This is the foremost cross member in the welded floor frame of a small tracked stretcher carrier. Heights are measured from the underside of the floor, sideways positions from the vehicle's middle.

- It runs between two side walls whose inner faces lie at 598 mm left and right, and is fixed to both.
- Floor sheets and a plywood deck rest on it at height 0.
- The 1.5 mm front plate lies flat against its front.
- Two lengthwise frame members, 40 mm high, butt against its rear face at 157 mm left and right. Under each of these joints a 6 mm thick towing lug is fixed to both.
- Worst load: one end of a casualty, 740 N, at mid-span. Count on support at the side walls only.
- Ground clearance allows it 50 mm of depth.
- Wet, muddy use; it is painted with the frame.
- 30 a year.

The member needs flat faces on top, front and back, and bending strength in little depth. Rectangular tube gives all of that with two saw cuts, and S235 welds easily to the rest of the frame. A folded channel would need a press brake and would be weaker in twist.

I take 20 x 40 mm with a 2 mm wall, standing on edge. The 40 matches the lengthwise members, so their ends weld all round. The length is 2 x 598 = 1196 mm.

With 740 N in the middle and support only at the ends, the moment is 740 x 1.196 / 4 = 221 N m. The section modulus is about 2100 mm³, so the stress is about 105 MPa, under half of yield. The lengthwise members lower it further. Nothing passes through this tube, so it has no holes.

The model, in FreeCAD:

```python
"""Front tube. x runs sideways from the vehicle's middle, z up; z = 0 is the tube's middle, 20 mm below the underside of the floor."""

import FreeCAD as App
import Part
from FreeCAD import Vector

SIDE_T = 2
HALF_W = 600
INSIDE_X = HALF_W - SIDE_T
TUBE_H = 40
TUBE_W = 20
TUBE_WALL = 2
TUBE_R = 3


def rounded_bar(w, h, r):
    bar = Part.makeBox(2 * INSIDE_X, w, h, Vector(-INSIDE_X, -w / 2, -h / 2))
    long_edges = [e for e in bar.Edges if e.BoundBox.XLength > INSIDE_X]
    return bar.makeFillet(r, long_edges)


outside = rounded_bar(TUBE_W, TUBE_H, TUBE_R)
inside = rounded_bar(TUBE_W - 2 * TUBE_WALL, TUBE_H - 2 * TUBE_WALL, TUBE_R - TUBE_WALL)
tube = outside.cut(inside)

result = tube
Part.show(result)
```
